A drone's rudder hangs on the fin's rear spar, which also fixes the fin to the tail. Heights are from the fuselage axis.
- The spar lies on the rear face of an upright frame. M6 screws come through that frame at heights 95 and 160.
- It passes a slot 32 mm wide in the top of the fuselage, at height 202.
- The rudder's hinge line is upright, 50 mm behind the spar's rear face. Hinge blocks have pairs of M4 threads at heights 61 and 71, 192 and 202, and 682 and 692.
- Bonded fin skins leave a clear width of 33 mm at height 240 and 21 at the top, 700.
- The rudder's link pulls fore and aft with 1.77 kN at height 58, beside the lowest hinge.
- The fin passes on 0.6 kN sideways, at height 430.
- 40 a year, exposed to sea air.

With an upright hinge line and an upright frame, the spar can be a straight flat strip, so there is no bend. It is laser cut from 7075-T6, from height 45 to the top.

The link sets the thickness, because it bends the strip the weak way. 1.77 kN acts 37 mm below the lower frame screw: 65 N m. On 28 x 8 mm, less the M6 hole, that is about 280 MPa against a yield of 503. At 6 mm it would be near 500, with nothing in hand, so it is 8 mm.

The tongue is 28 mm wide for the slot; above the fuselage the strip follows the skins. Six M4 holes are countersunk on the front face, so that the heads of the middle hinge lie below the surface that meets the frame. The M6 screws thread into the spar. It is anodised after the threads are cut: bare 7075 pits in sea air, and the skins' glue needs an anodised face.

The model, in CadQuery:

```python
"""Fin rear spar, drawn lying down: x runs aft from the drone's nose, y is the height above the fuselage axis, and z runs across the fin."""

import math
import cadquery as cq

# the fin
LEAD = (4438, 0.9)  # leading edge: station on the centre line, and its run aft for each mm of span
TRAIL = (5528, -0.172)
THICK = 0.078  # of the hollow, as a share of its chord
WALL = 1.5
LAND = 6  # width of the bond at the trailing edge
FLAP = (208, 468)  # control surface: span at its root, length along the hinge
REACH = 166  # of its torque shaft, from that root to the lever
CREST, STRAIGHT = 0.36, 0.6  # the section: thickest place, and where its flat rear begins, as shares of the chord

# the spar
FACE = 5256  # station of the frame's rear face
T = 8
INNER, LEAVES, OUTER = 45, 215, 700 - 0.3  # inner end, where it leaves the fuselage, outer end
ROOT = 28  # width of its tongue
BOLTS = (95, 160)  # spans
BOLT = 6

HINGE_L = 20
END_PLAY = 0.2
LEVER_T = 12
CLEAR = 4.5
SUNK_HEAD = 8.96  # ISO 10642


def spread(first, last, count):
    return [first + (last - first) * k / (count - 1) for k in range(count)]


def spar_height(y):
    """Half of it: the spar is as high as the hollow of the fin at its rear face."""
    nose = LEAD[0] + LEAD[1] * y + WALL * math.hypot(1, LEAD[1])
    tail = TRAIL[0] + TRAIL[1] * y - LAND
    share = (FACE + T - nose) / (tail - nose)
    form = 1 - 4 * (min(share, STRAIGHT) - CREST) ** 2
    form *= min((1 - share) / (1 - STRAIGHT), 1)
    return form * THICK / 2 * (tail - nose)


edge = [(INNER, ROOT / 2), (LEAVES, ROOT / 2)]
edge += [(y, spar_height(y)) for y in spread(LEAVES + 25, OUTER, 13)]

# two screws in each hinge: at the control surface's root, at its lever, and at its tip
feet = (5, HINGE_L - 5)
hinge_screws = [FLAP[0] - 1 - END_PLAY - z for z in feet]
hinge_screws += [FLAP[0] + LEVER_T + 2 - REACH + z for z in feet]
hinge_screws += [FLAP[0] + FLAP[1] + 1 + END_PLAY + z for z in feet]

# the spar's front face, with x along the span
front = cq.Plane(origin=(FACE, 0, 0), xDir=(0, 1, 0), normal=(-1, 0, 0))

piece = (
    cq.Workplane("YZ", origin=(FACE, 0, 0))
    .polyline([(y, -h) for y, h in edge] + edge[::-1])
    .close()
    .extrude(T)
)
piece = (
    piece.copyWorkplane(cq.Workplane(front))
    .pushPoints([(y, 0) for y in BOLTS])
    .hole(BOLT)
)
piece = (
    piece.copyWorkplane(cq.Workplane(front))
    .pushPoints([(y, 0) for y in hinge_screws])
    .cskHole(CLEAR, SUNK_HEAD, 90)
)

result = piece
```
